This part joins two crossed slides that carry a microplate; 1,000 are needed a year. Take z 0 as the top of the lower guide's carriage, which is 27 mm wide, centred at x 0, y 52, and has M3 threads on a 20 mm square.

A lead screw along x, at y 78, z 12, drives the part through a flange nut with a 10.2 mm body and screws 8 mm either side; it can push 200 N at a stop. On top, at z 20, lies a 12 mm rail along y from -8.8 to 52.2, with M3 screws at y -3.3 and 46.7 and 4 mm stop pins at -12 and 55.4. Its motor faces forward at y 74, axis at z 46, with a 22 mm pilot and M2.5 screws on a 23 mm square, and thrusts 40 N. A sensor screws to the right side at y 10, z 17, and a cable clip on top. The two slides must run square without gauges.

Two guides, a nut and a motor must keep their places to each other, so I mill all their seats into one 6061 block, 30 x 107 x 70 mm, and anodise it.

Squareness comes from two 2 mm shoulders. One hangs down against the rear edge of the lower carriage; the other stands along the left side of the upper rail. The fitter pushes each guide against its shoulder and tightens. The upper shoulder stops at y 37, short of the counterbores for the carriage screws.

The motor bolts to an upright 7 mm thick. Its 40 N thrust acts 26 mm above the 20 mm base, so the foot sees 40 x 26 / (30 x 7² / 6) = 4 MPa. The nut's bore is 10.8 mm, which lets the nut settle on its screw before it is tightened.

The model, in CadQuery:

```python
"""Saddle."""

import cadquery as cq

Y_TRAVEL = 18
FRAME_Z = 41
RAIL_W = 12
RAIL_PITCH = 25
GUIDE_H = 13
CARRIAGE_W = 27
CARRIAGE_L = 45.4
RAIL_GAP = 1.2
DATUM_H = 2
X_RAIL_Y, Y_CARRIAGE_Y = 52, 12.7
SADDLE_Z = FRAME_Z + GUIDE_H
SADDLE_X, SADDLE_H, SADDLE_WALL, CROSS_Z = 15, 20, (67, 74), 46
SADDLE_TOP = CROSS_Z + 22
X_SCREW = (-65, 78, 66)
NUT_BORE = 10.8  # a lead nut floats 0.25 each way, and is tightened next to its motor
SENSOR = (10, 71 - SADDLE_Z)


def rail_ends():
    return Y_CARRIAGE_Y - CARRIAGE_L / 2 + RAIL_GAP, Y_CARRIAGE_Y + Y_TRAVEL + CARRIAGE_L / 2 - RAIL_GAP


def rail_holes():
    a, b = rail_ends()
    pitch = 2 * RAIL_PITCH
    count = int((b - a - 10) // pitch) + 1
    return [(0, (a + b) / 2 + pitch * (k - (count - 1) / 2)) for k in range(count)]


def stop_pins():
    a, b = rail_ends()
    return [(0, y) for y in (a - RAIL_GAP - 2, b + RAIL_GAP + 2)]


front, rear = SADDLE_WALL
nut_y, nut_z = X_SCREW[1], X_SCREW[2] - SADDLE_Z
datum_y = X_RAIL_Y + CARRIAGE_W / 2

# deck, upright wall and the datum lip below it
saddle = (
    cq.Workplane("YZ")
    .polyline([
        (-16, 0), (datum_y, 0), (datum_y, -DATUM_H), (rear, -DATUM_H), (rear, 0), (nut_y + 13, 0),
        (nut_y + 13, SADDLE_H), (rear, SADDLE_H), (rear, SADDLE_TOP), (front, SADDLE_TOP),
        (front, SADDLE_H), (-16, SADDLE_H),
    ])
    .close()
    .extrude(SADDLE_X, both=True)
)

# datum edge beside the rail
datum = cq.Workplane("XY").box(
    SADDLE_X - RAIL_W / 2, 37 + 16, SADDLE_H + DATUM_H, centered=False
).translate((-SADDLE_X, -16, 0))
saddle = saddle.union(datum)

top = cq.Workplane("XY", origin=(0, 0, SADDLE_H))
wall_top = cq.Workplane("XY", origin=(0, (front + rear) / 2, SADDLE_TOP))
carriage = cq.Workplane("XY", origin=(0, X_RAIL_Y, SADDLE_H))
wall = cq.Workplane("XZ", origin=(0, front, CROSS_Z))
side = cq.Workplane("YZ", origin=(SADDLE_X, 0, 0))

# motor cable clip
saddle = saddle.copyWorkplane(wall_top).pushPoints([(0, 0)]).hole(3, 8.5)

# the holes for the rail, its two stop pins and its home sensor
saddle = saddle.copyWorkplane(top).pushPoints(rail_holes()).hole(3, 9)
saddle = saddle.copyWorkplane(top).pushPoints(stop_pins()).hole(3.98, 20)
saddle = saddle.copyWorkplane(side).pushPoints([SENSOR]).hole(3, 8)

# carriage screws
saddle = saddle.copyWorkplane(carriage).rarray(20, 20, 2, 2).cboreHole(3.4, 6.5, 7)

# motor face
saddle = saddle.copyWorkplane(wall).pushPoints([(0, 0)]).hole(22.2)
saddle = saddle.copyWorkplane(wall).rarray(23, 23, 2, 2).hole(2.9)

# lead nut
saddle = saddle.copyWorkplane(side).pushPoints([(nut_y, nut_z)]).hole(NUT_BORE)
saddle = saddle.copyWorkplane(side).pushPoints([(nut_y + y, nut_z) for y in (-8, 8)]).hole(3, 9.5)

result = saddle
```
